Design the closure for the charging port of a prosthetic arm's battery box. The opening is 12.6 x 7 mm with 2.5 mm corners, in a flat nylon face. A hole of 2.85 mm lies 11.5 mm from its centre along the long axis, through a wall 3 mm thick, with 2.5 mm of free depth behind. The flat is 10 mm wide and, on the side away from this hole, ends 8.3 mm from the opening's centre, where the box's rounded edge falls away. The closure keeps out rain and sweat, is opened daily with the fingers of one hand, must leave the whole opening free for a charging plug, and must not get lost. We build 200 arms a year.

One hand opens it every day and it may not come away, so seal, pull tab and tether are one piece of moulded silicone, which bends without a hinge.

The plug is 12.9 x 7.3 mm, 0.15 mm a side over the opening, so it grips by its own squeeze. It is 1.8 mm deep and tapers by 1 degree, which helps it leave the mould but not find the hole: the taper takes off only 0.03 mm a side, so the nose as drawn is still 0.12 mm a side larger than the opening. Its edge needs a 0.5 mm chamfer before the mould is cut, which leaves 1.3 mm of depth to grip. A 1 mm plate laps the opening by 1.2 mm all round and stops the plug going in too far.

A 5 mm wide strip runs across the plate. At one end it stands out 3 mm as a tab, whose last 2.2 mm overhang the flat, so that a fingernail gets under it. At the other it carries a 3 mm stud with a 4 mm barb, which goes through the 3 mm wall and stays there while the cap is peeled back.

The model, in CadQuery:

```python
"""Port cap."""

import cadquery as cq

STUD_D = 3  # barbed, on rubber pieces
RIM_W = 3
USB_OPENING = (12.6, 7, 2.5)
CAP_DEPTH = 1.8
CAP_TIGHT = 0.15
CAP_T = 1
CAP_STUD = 11.5


def turned(*points):
    """A solid of revolution about z through (radius, z) points."""
    return cq.Workplane("XZ").polyline(points).close().revolve(360, (0, 0), (0, 1))


def stud(length):
    """A barbed rubber stud through a wall of this thickness, along z."""
    r = STUD_D / 2
    return turned((0, 0), (r, 0), (r, length), (r + 0.5, length), (r + 0.5, length + 0.4), (r - 0.5, length + 2), (0, length + 2))


def rounded(width, height, radius):
    """A rectangle with rounded corners."""
    return cq.Sketch().rect(width, height).vertices().fillet(radius)


wide, high, corner = USB_OPENING
cap = cq.Workplane("XY").placeSketch(rounded(wide + 2.4, high + 2.4, corner + 1)).extrude(CAP_T)
# a tab to pull, and the strap that keeps it on the box
strap = (
    cq.Workplane("XY")
    .center(CAP_STUD / 2 - 4, 0)
    .slot2D(CAP_STUD + 8 + STUD_D + 2, STUD_D + 2)
    .extrude(CAP_T)
)
plug = (
    cq.Workplane("XY")
    .placeSketch(rounded(wide + 2 * CAP_TIGHT, high + 2 * CAP_TIGHT, corner + CAP_TIGHT))
    .extrude(-CAP_DEPTH, taper=1)
)

result = (
    cap.union(strap)
    .union(plug)
    .union(stud(RIM_W).rotate((0, 0, 0), (1, 0, 0), 180).translate((CAP_STUD, 0, 0)))
)
```
